A robot's swing housing is carried on one side by a ball bearing in a fixed fork. A hollow drive shaft passes through the same place. This part joins housing, bearing and shaft. Positions are in mm outward from the wrist's centre.
- Housing, aluminium: face at 50, bore 66 going 17 deep inward from it, six M4 threads on a 77 circle.
- Fork: bore 90 from 53 to 74, holding the outer ring of a 55 x 90 x 11 bearing at 63–74.
- Hollow shaft: two 25 x 47 x 12 bearings at 43–55 and 66–78, and a 25 x 40 x 7 lip seal between them. Oil inside, dry belts outside.
- A turning pulley begins at 80.
- 2 kN across the axis, swinging ±119°, up to 80 °C.
- The housing joint must be oil-tight. One per robot.

Three bearings share one axis here, so I put all their seats in one turned piece. C45 expands with the bearing rings, so the seats still fit at 80 °C.

Outside, a 65.96 mm spigot with an O-ring groove centres the part in the housing and seals it. The flange is 88 across and turns inside the fork's 90 bore with about 1 mm to spare. It ends at 61, 2 mm short of the large bearing, so the M4 heads are sunk 5 deep. A 62 mm shoulder and a circlip hold that bearing's inner ring on a 55 mm seat.

Inside, a web with a 40 mm bore takes the seal, and its two faces stop the 47 mm bearings. The wall between the 47 and 55 seats is 4 mm, and 2.5 under the circlip groove. The end at 79 clears the pulley by 1 mm.

CAD program (build123d, mm):

```python
"""Bearing cartridge."""

import math
from collections import namedtuple
from build123d import *

Holes = namedtuple("Holes", "seat spots d depth kind sink", defaults=("clear", None))  # kind: clear, tap, tap through, ream, ream blind, port; sink: a counterbore's diameter and depth
Bore = namedtuple("Bore", "seat d depth lead", defaults=(0,))  # lead: the chamfer at its mouth
X, Y, Z = Vector(1, 0, 0), Vector(0, 1, 0), Vector(0, 0, 1)


def seat(origin, out, across=None):
    return Plane(origin, across or (Y if abs(out.X) > 0.9 else X), out)


def polar(r, angle):
    return r * math.cos(math.radians(angle)), r * math.sin(math.radians(angle))


def ring(pcd, count, first=0):
    return [polar(pcd / 2, first + 360 * k / count) for k in range(count)]


CENTRE = [(0, 0)]
PITCH = {3: 0.5, 4: 0.7, 5: 0.8, 6: 1, 8: 1.25, 10: 1.5, 12: 1.75, 16: 2, 20: 2.5}
CLEAR = {3: 3.4, 4: 4.5, 5: 5.5, 6: 6.6, 8: 9, 10: 11, 12: 13.5, 16: 18, 20: 22}
PLAY = 0.04  # comes off every spigot
OIL_PLUG, PORT_THREAD = (12, 1.5, 10, 6), 15  # DIN 906 M12 x 1.5: thread, pitch, length, socket
LEAD = 0.8  # lead-in chamfer of bores and spigots
KEY = (4, 4, 16, 2.5, 1.8)
INNER_PULLEY = 80
HAND_SIDE = 50
SLEEVE_WEB = (55, 66)
SUPPORT_BEARING = (63, 74)
CARTRIDGE_BORE = Bore(seat((0, -HAND_SIDE, 0), -Y), 66, 17, LEAD)
CARTRIDGE_TAPS = Holes(CARTRIDGE_BORE.seat, ring(77, 6), 4, 9.5, "tap")
Turned = namedtuple("Turned", "outer inner grooves inner_grooves keys holes", defaults=((),) * 5)
SHAFT_CLIP = {12: (1, 11.5, 1.1), 25: (1.2, 23.9, 1.3), 40: (1.75, 37.5, 1.85), 45: (1.75, 42.5, 1.85), 55: (2, 52, 2.15)}  # DIN 471: thickness, groove, its width


def steps(z, *lengths, edge=0.5, lead_in=None):
    """A stepped contour from z through each (diameter, up to z), chamfered at both ends and at the top of the diameter lead_in; a bore's edge is negative."""
    points, c = [], abs(edge)
    for d, to in lengths:
        points += [(d, z), (d, to - c), (d - 2 * edge, to)] if d == lead_in else [(d, z), (d, to)]
        z = to
    (d0, z0), (d1, z1) = points[0], points[-1]
    return [(d0 - 2 * edge, z0), (d0, z0 + c), *points[1:-1], (d1, z1 - c), (d1 - 2 * edge, z1)]


def clip_seat(d, z, way, table=SHAFT_CLIP):
    """The groove of a circlip that bears on the face at z and lies on that side of it."""
    return (table[d][1], *sorted((z, z + way * table[d][2])))


def top(z):
    return Plane.XY.offset(z)


def o_ring_seat(d, z):
    return d - 4.8, z - 2, z + 2


CARTRIDGE = Turned(steps(41, (CARTRIDGE_BORE.d - PLAY, HAND_SIDE), (88, 61), (62, SUPPORT_BEARING[0]), (55, INNER_PULLEY - 1)), steps(41, (47, SLEEVE_WEB[0]), (40, SLEEVE_WEB[1]), (47, INNER_PULLEY - 1), edge=-0.5),
                   [o_ring_seat(CARTRIDGE_BORE.d, 45), clip_seat(55, SUPPORT_BEARING[1], 1)], holes=[Holes(top(61), CARTRIDGE_TAPS.spots, CLEAR[4], 11, sink=(8, 5))])
CUT = Mode.SUBTRACT


def pad(plane, face, z0, z1, mode=Mode.ADD):
    return extrude(plane.offset(z0) * face, amount=z1 - z0, dir=plane.z_dir, mode=mode)


def circles(d, spots=CENTRE):
    with BuildSketch(mode=Mode.PRIVATE) as sketch:
        with Locations(*spots):
            Circle(d / 2)
    return sketch.sketch


def outline(corners, r=0):
    with BuildSketch(mode=Mode.PRIVATE) as sketch:
        with BuildLine():
            Polyline(*corners, close=True)
        make_face()
        if r:
            fillet(sketch.vertices(), r)
    return sketch.sketch


def boss(plane, d, z0, z1, mode=Mode.ADD, spots=CENTRE):
    return pad(plane, circles(d, spots), z0, z1, mode)


def spin(profile, plane=Plane.XY, mode=Mode.ADD):
    """Revolves a closed profile of (diameter, z) about the plane's z axis."""
    with BuildSketch(Plane(plane.origin, plane.x_dir, -plane.y_dir), mode=Mode.PRIVATE) as sketch:
        add(outline([(d / 2, z) for d, z in profile]))
    return revolve(sketch.sketch, Axis(plane.origin, plane.z_dir), mode=mode)


def solid(profile):
    """Closes a profile along the axis."""
    return [(0, profile[0][1]), *profile, (0, profile[-1][1])]


def core_depth(holes):
    return holes.depth + 3 * PITCH[holes.d]


def cut_away(rooms):
    add([one for room in rooms for one in room.solids()], mode=CUT)


def hole_steps(holes):
    """Diameter and depth of each step of a hole."""
    yield holes.d, PORT_THREAD if holes.kind == "port" else holes.depth
    if holes.kind == "port":
        yield holes.d - OIL_PLUG[1], holes.depth
    if holes.kind == "tap":
        yield round(holes.d - PITCH[holes.d] + 0.01, 1), core_depth(holes)
    if holes.sink:
        yield holes.sink


def drill(*patterns):
    cut_away([boss(holes.seat, d, -depth, 1, Mode.PRIVATE, holes.spots) for holes in patterns for d, depth in hole_steps(holes)])


def key_outline(key):
    with BuildSketch(mode=Mode.PRIVATE) as sketch:
        SlotOverall(key[2], key[0])
    return sketch.sketch


def key_floor(d, z, key=KEY):
    return Plane((d / 2 - key[3], 0, z), Z, X)


def diameter_at(contour, z):
    return next(a[0] for a, b in zip(contour, contour[1:]) if a[1] <= z < b[1])


def turn(piece):
    spin([*piece.outer, *piece.inner[::-1]] if piece.inner else solid(piece.outer))
    for d, z0, z1 in piece.grooves:
        spin([(d, z0), (d + 8, z0), (d + 8, z1), (d, z1)], mode=CUT)
    for d, z0, z1 in piece.inner_grooves:
        boss(Plane.XY, d, z0, z1, CUT)
    for z in piece.keys:
        pad(key_floor(diameter_at(piece.outer, z), z), key_outline(KEY), 0, KEY[1], CUT)
    drill(*piece.holes)


piece = CARTRIDGE

with BuildPart() as part:
    turn(piece)

result = part.part
```
